- A small drone holds its height with an air pressure sensor on its circuit board. Gusts from the propellers disturb the reading.
- This part surrounds the sensor and carries a separate breathable pad, 11 x 10 mm, over it.
- The sensor and its solder joints lie within 4 x 3 mm at the centre and must not be touched or covered with adhesive.
- It sticks to the flat board below and to the pad above.
- It must not press on the sensor or pass on vibration.
- Placed by hand; 100,000 a year.

The part is a soft frame, so I cut it from 2 mm foam strip. A cutting die costs far less than a mould and suits a flat shape.

The outline is 11 x 10 mm, the same as the pad above. A 5 x 4 mm window leaves 0.5 mm round the sensor's area and a frame 3 mm wide on every side, enough to hold tape and to be picked up with tweezers.

Both faces are taped before cutting. The die then goes through tape and foam together, so no adhesive hangs over the window and air can reach the sensor from above. Corners are rounded, 1 mm outside and 0.5 mm inside.

The part in CadQuery (millimetres):

```python
"""Barometer foam. Taped on both faces before it is cut, so that no tape lies over the window."""

import cadquery as cq

FOAM, FOAM_WINDOW, FOAM_CORNER = (11, 10, 2), (5, 4), 1  # the frame, its window for the barometer, and the radius of its outer corners


def centred(x, y, z, r):
    return cq.Workplane("XY").box(x, y, z, centered=(True, True, False)).edges("|Z").fillet(r)


part = centred(*FOAM, FOAM_CORNER)
part = part.cut(centred(*FOAM_WINDOW, FOAM[2], FOAM_CORNER / 2))

result = part
```
